- Lower front cover of a ward robot, over its cameras and charging contacts.
- Heights are from the floor; x from the middle, y forward from the wheel axle.
- Outer face: y 267 in the middle, bowed at radius 1000, with corners of radius 65 that reach x ±223.5. Side panels end at y 174.5.
- Below, a skirt ends at 89.5 high. Above, a laser scanner looks out from 214 to 235 across the whole front.
- Two cameras, each with a face of 90 × 25, look forward at x ±92, height 172.
- A third, its lenses within 60 mm at x 0, y 252 and 175 high, looks from 11° to 69° up.
- A dark pane lies behind the cover from 150 high upward.
- Charging block, 114.5 × 36.5 at its front, centred 125 high, comes flush with the face.
- Two angle brackets, bonded behind the cover at x ±112 from 104 to 134 high, are screwed to the robot's base plate and hold it without holes in its face.
- Daily disinfectant and light knocks; 800 a year.

Everything here depends on clear views through a bowed cover. I vacuum form ABS over a raised tool, to a 3 mm wall, and rout the openings afterwards, so the tool itself stays plain.

The cover spans 91 to 212 mm in height. That leaves 1.5 mm above the skirt and keeps the top edge 2 mm below the scanner's view. It starts at y 176, 1.5 mm from the side panels.

Each forward camera gets a slot of 84 × 22 mm, slightly smaller than its face, so the case stays hidden. The upward camera needs a notch that is open at the top: 80 mm wide at height 172 and about 123 mm at the edge, because its view spreads as it rises. The pane behind closes these openings. The charging block's opening is 118 × 40 mm, about 1.7 mm clear all round.

CAD program (FreeCAD, mm):

```python
"""Chin."""

import math
import FreeCAD as App
import Part
from FreeCAD import Vector

WALL = 3
BACK, FRONT = -274.5, 267
CORNER_X = 223.5  # the corners' reach; the bowed sides stand 6 further out
BACK_R, BACK_CORNER_R, SIDE_R = 750, 105, 2500
FRONT_R, FRONT_CORNER_R = 1000, 65
SKIN = [  # z, reach of the rear corners, reach of the front corners, y of the back
    (40, 206, CORNER_X, -267), (90, 211, CORNER_X, -270), (170, 218, CORNER_X, -273), (270, CORNER_X, CORNER_X, BACK), (770, CORNER_X, CORNER_X, BACK),
    (833, 222, 222, -273), (890, 207, 217, -268), (940, 196, 212, -263), (990, 189, 205, -259), (1090, 184, 194, -254)]
SKIN_STEP = 25
FRONT_SEAM = 176
PANEL_FOOT = 91
SLIT_LOW = 212
CAMERA_AT = (92, 172)
CAMERA_SLOT = (84, 22)
CONTACT_Z = 125
CONTACT_BLOCK = (116, 38, 43)


def pair(x, y):
    return [(x, y), (-x, y)]


def plan_arcs(rear_x, front_x, back, front):
    """Centres and radii of the five tangent arcs of a plan's right half: back, rear corner, side, front corner, front."""
    back_r, rear_r, fore_r, front_r = BACK_R, BACK_CORNER_R, FRONT_CORNER_R, FRONT_R
    back_c, front_c = Vector(0, back + back_r, 0), Vector(0, front - front_r, 0)
    rear_c = Vector(rear_x - rear_r, back_c.y - math.sqrt((back_r - rear_r) ** 2 - (rear_x - rear_r) ** 2), 0)
    fore_c = Vector(front_x - fore_r, front_c.y + math.sqrt((front_r - fore_r) ** 2 - (front_x - fore_r) ** 2), 0)
    span, way = (fore_c - rear_c).Length, (fore_c - rear_c).normalize()
    along = ((SIDE_R - rear_r) ** 2 - (SIDE_R - fore_r) ** 2 + span ** 2) / (2 * span)
    side_c = rear_c + way * along + Vector(-way.y, way.x, 0) * math.sqrt((SIDE_R - rear_r) ** 2 - along ** 2)
    return [(back_c, back_r), (rear_c, rear_r), (side_c, SIDE_R), (fore_c, fore_r), (front_c, front_r)]


def plan(arcs, inset=0.0):
    """The closed plan of those arcs, drawn in by inset."""
    ways = [((b[0] - a[0]) if a[1] > b[1] else (a[0] - b[0])).normalize() for a, b in zip(arcs, arcs[1:])]
    ends = [c + way * (r - inset) for (c, r), way in zip(arcs, ways)]
    middle_ways = [Vector(0, -1, 0), *((a + b).normalize() for a, b in zip(ways, ways[1:])), Vector(0, 1, 0)]
    mids = [c + way * (r - inset) for (c, r), way in zip(arcs, middle_ways)]
    right = [p for two in zip(mids, ends) for p in two]
    ring = right[1:] + [mids[-1]] + [Vector(-p.x, p.y, 0) for p in right[::-1]] + [right[1]]
    return Part.Wire([Part.Arc(*ring[k:k + 3]).toShape() for k in range(0, 16, 2)])


def skin_row(z):
    """The skin's plan at a height, on curves through the rows that never overshoot them."""
    rates = [[(v - u) / (b[0] - a[0]) for u, v in zip(a[1:], b[1:])] for a, b in zip(SKIN, SKIN[1:])]
    slopes = [rates[0], *([2 * p * q / (p + q) if p * q > 0 else 0 for p, q in zip(a, b)] for a, b in zip(rates, rates[1:])), rates[-1]]
    k = max(i for i in range(len(SKIN) - 1) if SKIN[i][0] <= z)
    h = SKIN[k + 1][0] - SKIN[k][0]
    t = (z - SKIN[k][0]) / h
    row = [(1 + 2 * t) * (1 - t) ** 2 * a + t * (1 - t) ** 2 * h * p + t * t * (3 - 2 * t) * b + t * t * (t - 1) * h * q
           for a, b, p, q in zip(SKIN[k][1:], SKIN[k + 1][1:], slopes[k], slopes[k + 1])]
    return plan_arcs(*row, FRONT)


def skin(inset=0.0):
    """The tower as one solid, or the room that lies inset inside it."""
    rows = [plan(skin_row(z), inset).translated(Vector(0, 0, z)) for z in range(SKIN[0][0], SKIN[-1][0] + 1, SKIN_STEP)]
    return Part.makeLoft(rows, True, False, False, 8)


def slot(x, y, z, width, height, depth):
    """A slot with round ends, centred on x and z, that runs from y towards the front."""
    r = height / 2
    reach = width / 2 - r
    a, b = Vector(x - reach, y, z - r), Vector(x + reach, y, z - r)
    c, d = Vector(x + reach, y, z + r), Vector(x - reach, y, z + r)
    wire = Part.Wire([
        Part.LineSegment(a, b).toShape(),
        Part.Arc(b, Vector(x + width / 2, y, z), c).toShape(),
        Part.LineSegment(c, d).toShape(),
        Part.Arc(d, Vector(x - width / 2, y, z), a).toShape()])
    return Part.Face(wire).extrude(Vector(0, depth, 0))


def round_corners(prism, radius):
    """Rounds the edges that run from back to front."""
    return prism.makeFillet(radius, [e for e in prism.Edges if e.BoundBox.YLength > 1])


def chin_openings():
    y, depth = FRONT - 40, 50
    cameras = [slot(x, y, z, *CAMERA_SLOT, depth) for x, z in pair(*CAMERA_AT)]
    width, height = CONTACT_BLOCK[0] + 2, CONTACT_BLOCK[1] + 2
    contacts = Part.makeBox(width, depth, height, Vector(-width / 2, y, CONTACT_Z - height / 2))
    corners = [(-40, CAMERA_AT[1]), (40, CAMERA_AT[1]), (68, SLIT_LOW + 12), (-68, SLIT_LOW + 12)]
    outline = Part.makePolygon([Vector(x, y, z) for x, z in corners + corners[:1]])
    upward = Part.Face(outline).extrude(Vector(0, depth, 0))  # for the camera that looks up
    return [*cameras, round_corners(contacts, 6), round_corners(upward, 6)]


panel = skin().common(Part.makeBox(600, 300 - FRONT_SEAM, SLIT_LOW - PANEL_FOOT, Vector(-300, FRONT_SEAM, PANEL_FOOT)))
panel = panel.cut(skin(WALL))
for opening in chin_openings():
    panel = panel.cut(opening)

result = panel
Part.show(result)
```
